Needed: the front cover for the lower body of a round indoor robot, 430 mm across. Datum: the floor plate's top and the robot's axis, in mm.

- It stands on the plate and is held by M4 screws from below, at radius 200, 15 and 42 degrees each side of the front.
- It ends 55 degrees each side, where the side covers begin. A separate round-topped strip, 22 wide and 115 high, stands on each joint.
- Above, an open scanner slot begins at 140. Just below it a steel deck of radius 211.5 lies inside the cover, its front cut off straight 202.5 ahead of the axis.
- A depth camera looks forward through it: three lenses 112 up, 20 apart, with its face 202 ahead of the axis.
- A flat, shield-shaped dark pane, 1.5 thick, about 102 wide and 43 high, closes that opening flush.
- The robot can press it against an obstacle with 185 N.
- It is wiped daily and lit by UV-C.
- Yearly need: 300.

The cover is a curved wall with feet and a window seat, so it is injection moulded in ABS and painted against UV-C. It is drawn straight forward. As it spans only 55 degrees each way, even its outer edges have 35 degrees of natural draft.

The wall is 3 mm thick. A push at its top closes a gap of about half a millimetre at the sides and lands on the deck, so the wall needs no ribs. Pressed at the foot right in front of one lug, that lug takes nearly all of the 185 N: under 10 MPa on the side of its insert's hole, where ABS yields at about 40.

A flat pane can't lie flush on a cylinder, so the upper front is cut by a flat that starts 84 up and leans back 8.5 degrees. At the pane's top edge it is about 109 wide. The recess is 0.4 mm larger than the pane all round, with a 2.5 mm ledge to bond it to.

Each lug is a 4.4 mm foot between two cheeks, with a 5 mm hole for a brass insert. The holes lie across the draw, so they are drilled after moulding. The side edges are cut to clear the strips by 0.4 mm.

CAD program (build123d, mm):

```python
"""Front shell."""

import math
from build123d import *

PLATE_TOP = 108
SHELL_TOP = 248
BASE_R = 215
WALL = 3
SHELL_R = BASE_R - WALL
SHELL_H = SHELL_TOP - PLATE_TOP
SEAM = 0.4
SEAM_ANGLE = 55
RIM_BEVEL = 1.8
STRIP_W, STRIP_H = 22, 115
DIP, DIP_HALF, RAMP_HALF, RAMP_R = 15, 59, 96, 30  # for the side covers only: their lower edge steps down beside each drive wheel
DRAFT = 0.55
LUG_R = 200
LUG_W = 16
LUG_T = 4.4
LUG_CHEEK = 2.2
LUG_H = 22
END_LUGS = (-42, -15, 15, 42)
FACET_FOOT, FACET_LEAN = 84, 8.5  # the flat that carries the sensor window
WINDOW_TOP, WINDOW_T, WINDOW_LEDGE = 47.5, 1.5, 2.5
WINDOW_SIDE = ((56, 0), (33, -26), (0, -47))
WINDOW_CORNER, WINDOW_TIP = 5, 30
INSERT_HOLE = 5  # for M4 heat-set inserts


def sin(angle):
    return math.sin(math.radians(angle))


def cos(angle):
    return math.cos(math.radians(angle))


def polar(radius, angle):
    return radius * sin(angle), -radius * cos(angle)


def turned(*profile):
    """A solid of revolution about Z from (radius, z) corners."""
    with BuildPart() as body:
        with BuildSketch(Plane.XZ):
            Polygon(*profile, align=None)
        revolve(axis=Axis.Z)
    return body.part


def sector(half_angle, reach=400):
    """The wedge about the front between two seams, less the seams' gap."""
    tip = -SEAM / 2 / sin(half_angle)
    x, y = polar(reach, half_angle)
    with BuildPart() as wedge:
        with BuildSketch():
            Polygon((0, tip), (-x, y + tip), (-x, -reach), (x, -reach), (x, y + tip), align=None)
        extrude(amount=reach, both=True)
    return wedge.part


FACET = Plane((0, -BASE_R, FACET_FOOT), x_dir=(1, 0, 0), z_dir=(0, -cos(FACET_LEAN), sin(FACET_LEAN)))


def shell_skin(inset=0.0, facet=False):
    """All that lies inside the shells' outer face, or inside their inner face."""
    rim = ((BASE_R, SHELL_H - RIM_BEVEL), (BASE_R - RIM_BEVEL, SHELL_H), (BASE_R - RIM_BEVEL, SHELL_H + 50))
    with BuildPart() as skin:
        add(turned((0, -80), (BASE_R - inset, -80), *(((BASE_R - inset, SHELL_H + 50),) if inset else rim), (0, SHELL_H + 50)))
        if facet:
            split(bisect_by=FACET.offset(-inset), keep=Keep.BOTTOM)
    return skin.part


def arch(width, height):
    """The round-topped outline of a seam strip, standing on z = 0."""
    with BuildSketch() as outline:
        with Locations((0, -width)):
            Rectangle(width, height + width / 2, align=(Align.CENTER, Align.MIN))
        with Locations((0, height - width / 2)):
            Circle(width / 2)
    return outline.sketch


def dip_line(lift=0.0):
    """All that lies above the stepped lower edge of a side cover; not used for the front."""
    with BuildSketch() as above:
        Polygon((-BASE_R, lift), (-RAMP_HALF, lift), (-DIP_HALF, lift - DIP), (DIP_HALF, lift - DIP), (RAMP_HALF, lift), (BASE_R, lift),
                (BASE_R, SHELL_H), (-BASE_R, SHELL_H), align=None)
        fillet([v for v in above.vertices() if abs(v.X) < BASE_R - 1], RAMP_R)
    return above.sketch


def lug_root(x):
    """The y at which a lug is wholly inside the wall."""
    return -math.sqrt((SHELL_R + 1) ** 2 - max(abs(x) - LUG_W / 2, 0) ** 2)


def shell_lug(angle, foot=LUG_T):
    """A foot with two cheeks. A shell's stands on the floor plate and takes a brass insert."""
    x, y = polar(LUG_R, angle)
    root, tip = lug_root(x), y + LUG_W / 2
    half, inner = LUG_W / 2, LUG_W / 2 - LUG_CHEEK
    with BuildPart() as lug:
        with BuildSketch(Plane.XZ.offset(-root)):
            with Locations((x, 0)):
                Polygon((-half, 0), (half, 0), (half, LUG_H), (inner, LUG_H), (inner, foot), (-inner, foot), (-inner, LUG_H), (-half, LUG_H),
                        align=None)
        extrude(amount=root - tip, taper=DRAFT)
        with BuildSketch(Plane.YZ):
            Polygon((root, -1), (tip, -1), (tip, foot + 1), (root, LUG_H - 1), align=None)
        extrude(amount=BASE_R, both=True, mode=Mode.INTERSECT)
        Cylinder(SHELL_R + 1, 2 * SHELL_H, mode=Mode.INTERSECT)
    return lug.part


def shell_panel(half_angle, lugs, facet=False, dip=False):
    with BuildPart() as panel:
        add(shell_skin(facet=facet))
        add(shell_skin(WALL, facet), mode=Mode.SUBTRACT)
        add(sector(half_angle), mode=Mode.INTERSECT)
        with BuildSketch(Plane.XZ):
            if dip:
                add(dip_line())
            else:
                Rectangle(2 * BASE_R, SHELL_H, align=(Align.CENTER, Align.MIN))
        extrude(amount=BASE_R + 1, mode=Mode.INTERSECT)
        for side in (1, -1):
            with BuildSketch(Plane.XZ.rotated((0, 0, side * half_angle))):
                add(arch(STRIP_W + 2 * SEAM, STRIP_H + SEAM))
            extrude(amount=BASE_R + 1, mode=Mode.SUBTRACT)
        add([shell_lug(angle) for angle in lugs])
    return panel.part


def insert_holes(angles):
    with BuildPart() as holes:
        with Locations(*[polar(LUG_R, angle) for angle in angles]):
            Cylinder(INSERT_HOLE / 2, 2 * LUG_H)
    return holes.part


def window_outline(grow=0.0):
    corner, side, tip = WINDOW_SIDE
    with BuildSketch() as outline:
        with BuildLine():
            ThreePointArc(corner, side, tip)
            ThreePointArc(tip, (-side[0], side[1]), (-corner[0], corner[1]))
            Line((-corner[0], corner[1]), corner)
        make_face()
        fillet(outline.vertices().group_by(Axis.Y)[-1], WINDOW_CORNER)
        fillet(outline.vertices().sort_by(Axis.Y)[0], WINDOW_TIP)
        if grow:
            offset(amount=grow)
    return outline.sketch


WINDOW = Plane(FACET.from_local_coords((0, WINDOW_TOP, -WINDOW_T)), x_dir=FACET.x_dir, z_dir=FACET.z_dir)


def window_seat():
    """The window's recess and the opening in its floor."""
    with BuildPart() as seat:
        with BuildSketch(WINDOW):
            add(window_outline(SEAM))
        extrude(amount=2 * WALL, dir=(0, -1, 0))
        with BuildSketch(WINDOW):
            add(window_outline(-WINDOW_LEDGE))
        extrude(amount=(WALL - WINDOW_T) / cos(FACET_LEAN), dir=(0, 1, 0))
    return seat.part


drilled = True

with BuildPart() as shell:
    add(shell_panel(SEAM_ANGLE, END_LUGS, facet=True))
    add(window_seat(), mode=Mode.SUBTRACT)
    if drilled:
        add(insert_holes(END_LUGS), mode=Mode.SUBTRACT)

result = shell.part
```
